Needed: the lower of two decks, 40 mm apart, that join three rotor arms to two rails at a spray drone's tail; 300 a year, outdoors. Coordinates are from the drone's centre, y tailward.
- Rails, 40 mm square, at x = ±154, ending at y = 346: 5 mm dowels at y = 318, ±12.5 across; M4 at y = 297 and 339, ±13 across.
- Arm roots, 40 mm square, from (±234, 401), pointing outward and 9 degrees tailward, and from (0, 449), pointing tailward: dowels 22 mm inboard, ±12.5; M4 13 and 61 mm inboard, ±13. Their flanges fill the first 4 mm inboard.
- Cross beam, M4: y = 226, x = ±56 and ±96.
- Cover posts, M4: (±96, 450.5), (±164.3, 439.8).
- Cover, a 2 mm skirt round the deck: the rounded corners of its outside are at (±122, 462), (±212, 440), (±246, 338) and (±168, 230). It is open 44 mm wide at each side arm, and across its front over x = ±180, back to y = 258. Its recess at the tail arm, 158 mm wide, reaches in to y = 448.
- Pressed-in M3 fasteners, 4.2 mm holes: (±50, 260), (±50, 352), (-11, 373).

Leg mounts fill the rails' undersides up to y = 240. A side arm brings 148 N m, and each rail takes 114 N m.

With the decks' mid-planes 42 mm apart, 148 N m becomes a pull or push of 3.5 kN in this plate's own plane. A flat sheet suits that, so it is laser cut from 2 mm 6061-T6.

Two dowels share the force at each arm: 1.76 kN each, or 176 MPa on a hole in 2 mm sheet. At a rail, 114 N m gives 1.35 kN a dowel. The dowel holes are therefore reamed to 5.08 mm on the mill, where the edges are broken too. The screw holes have 4.5 mm, since the screws only clamp.

The outline takes in the posts and the rails' ends, with a tongue out under each side arm's root. Forward of y = 241 it narrows to 133 mm each side of the centreline and so passes between the leg mounts. At the tail its middle is cut back to y = 444, 1 mm short of the arm's flange.

The side tongues have the same gap: each ends 5 mm inboard, 1 mm short of its arm's flange. A laser-cut edge can lie 0.1 mm out, and the dowels have only 0.04 mm of play each way, so a tongue that ran right up to the flange, 4 mm inboard, could come out long and keep them from going in.

The part in FreeCAD (millimetres):

```python
"""Rear lower plate."""

import FreeCAD as App
import Part
from FreeCAD import Vector

clear = {4: 4.5}
box = 40
plate_t, plate_gap = 2, 5
rail_x, rail_rear = 154, 346
rail_in, rail_out = rail_x - box / 2, rail_x + box / 2
leg_y = 212
screw_row = 13
dowel_d = 5
dowel_row = 12.5
dowel_play = 0.08
insert_l = 56
insert_pitch = 42
rail_end = rail_rear - insert_l / 2  # here two dowels in each plate pass an end body's moment to the rail
beam_w, rear_beam_y = 20, 226
beam_bolts = (-96, -56, 56, 96)
arms = {
    "rear right": (234, 401, 9),
    "rear left": (-234, 401, 171),
    "tail": (0, 449, 90),
}
plug_l = 68
root_screws = (-13, -61)
root_dowel_x = -22
flange_t = 4
rear_plan = [(122, 462, 16), (212, 440, 14), (246, 338, 14), (168, 230, 16), (88, 230, 14), (70, 242, 8)]
recess_w = 144
recess_flange = 7
post_hole = 11.5
post_x = 96
cross_hole = 11
board_y = 306
lid_screws = (50, 46)
seat_d = 4.2
SIDES = (1, -1)
UP = Vector(0, 0, 1)


def mirrored(half):
    return half + [(-x, *rest) for x, *rest in half[::-1] if x]


def outline(corners, inset):
    """A face through clockwise corners (x, y, radius), shrunk by inset."""
    points = [Vector(x, y, 0) for x, y, radius in corners]
    arcs = []
    for i, (x, y, radius) in enumerate(corners):
        corner = points[i]
        # outward normals of the edges before and after the corner
        before = UP.cross(corner - points[i - 1]).normalize()
        after = UP.cross(points[(i + 1) % len(points)] - corner).normalize()
        turn = 1 if before.cross(after).z < 0 else -1  # -1 at an inner corner
        center = corner - (before + after) * (turn * radius / (1 + before.dot(after)))
        reach = turn * radius - inset
        middle = (before + after).normalize()
        arcs.append((center + before * reach, center + middle * reach, center + after * reach))
    edges = []
    for arc, following in zip(arcs, arcs[1:] + arcs[:1]):
        edges += [Part.Arc(*arc).toShape(), Part.makeLine(arc[2], following[0])]
    return Part.Face(Part.Wire(edges))


def drilled(places, d):
    """Cylinders for holes through the plate."""
    return [Part.makeCylinder(d / 2, plate_t, Vector(p.x, p.y, 0)) for p in places]


def pairs(xs, row):
    """Places in two rows along x."""
    return [Vector(x, y, 0) for x in xs for y in (-row, row)]


def around(x):
    return (x - insert_pitch / 2, x + insert_pitch / 2)


def arm_frame(name):
    """x along the arm, z up."""
    x, y, heading = arms[name]
    return App.Placement(Vector(x, y, 0), App.Rotation(UP, heading))


def rail_frame(side):
    """x along the rail, toward the tail."""
    return App.Placement(Vector(side * rail_x, 0, 0), App.Rotation(UP, 90))


def post_screws():
    """Screws into the posts, inward of the canopy's rim line."""
    a, b = [Vector(x, y, 0) for x, y, radius in (rear_plan[1], rear_plan[0])]
    outward = (b - a).cross(UP).normalize()
    spots = [Vector(post_x, b.y - post_hole, 0), (a + b) * 0.5 - outward * post_hole]
    return [Vector(side * p.x, p.y, 0) for p in spots for side in SIDES]


def plate_screws():
    """Screws that hold the plate to rails, stubs and posts."""
    places = [rail_frame(side).multVec(p) for side in SIDES for p in pairs(around(rail_end), screw_row)]
    places += [arm_frame(name).multVec(p) for name in arms for p in pairs(root_screws, screw_row)]
    return places + post_screws()


def plate_dowels():
    spots = [arm_frame(name).multVec(p) for name in arms for p in pairs([root_dowel_x], dowel_row)]
    return spots + [rail_frame(side).multVec(p) for side in SIDES for p in pairs([rail_end], dowel_row)]


def plate_seats():
    """Places of the holes for self-clinching posts and nuts."""
    seats = [Vector(a * lid_screws[0], board_y + b * lid_screws[1], 0) for a in SIDES for b in SIDES]
    return seats + [Vector(cross_at[0] - cross_hole, cross_at[1] + cross_hole, 0)]


cross_at = (0, 362)
thickness = Vector(0, 0, plate_t)

# The skin's outline, down to the shoulder
shoulder = [(rail_out, 262), (rail_out, leg_y + insert_l / 2 + 1), (rail_in - 1, leg_y + insert_l / 2 + 1), (rail_in - 1, rear_beam_y - beam_w / 2)]
plate = outline(mirrored(rear_plan), plate_gap).extrude(thickness)
plate = plate.cut(Part.makeBox(600, 200, plate_t, Vector(-300, shoulder[0][1] - 200, 0)))

# Shoulder and ears over the arms' plugs
corners = [Vector(x, y, 0) for x, y in mirrored(shoulder)]
added = [Part.Face(Part.makePolygon(corners + corners[:1])).extrude(thickness)]
for name in ("rear right", "rear left"):
    ear = Part.makeBox(plug_l, box, plate_t, Vector(-flange_t - 1 - plug_l, -box / 2, 0))  # 1 mm short of the flange
    added.append(ear.transformed(arm_frame(name).toMatrix()))
plate = plate.multiFuse(added).removeSplitter()

# Recess at the tail
notch_w = recess_w + 2 * recess_flange + 6
plate = plate.cut(Part.makeBox(notch_w, 40, plate_t, Vector(-notch_w / 2, arms["tail"][1] - flange_t - 1, 0)))

# Holes
holes = drilled(plate_screws() + [Vector(x, rear_beam_y, 0) for x in beam_bolts], clear[4])
holes += drilled(plate_seats(), seat_d)
holes += drilled(plate_dowels(), dowel_d + dowel_play)
plate = plate.cut(holes)

result = plate.removeSplitter()
Part.show(result)
```
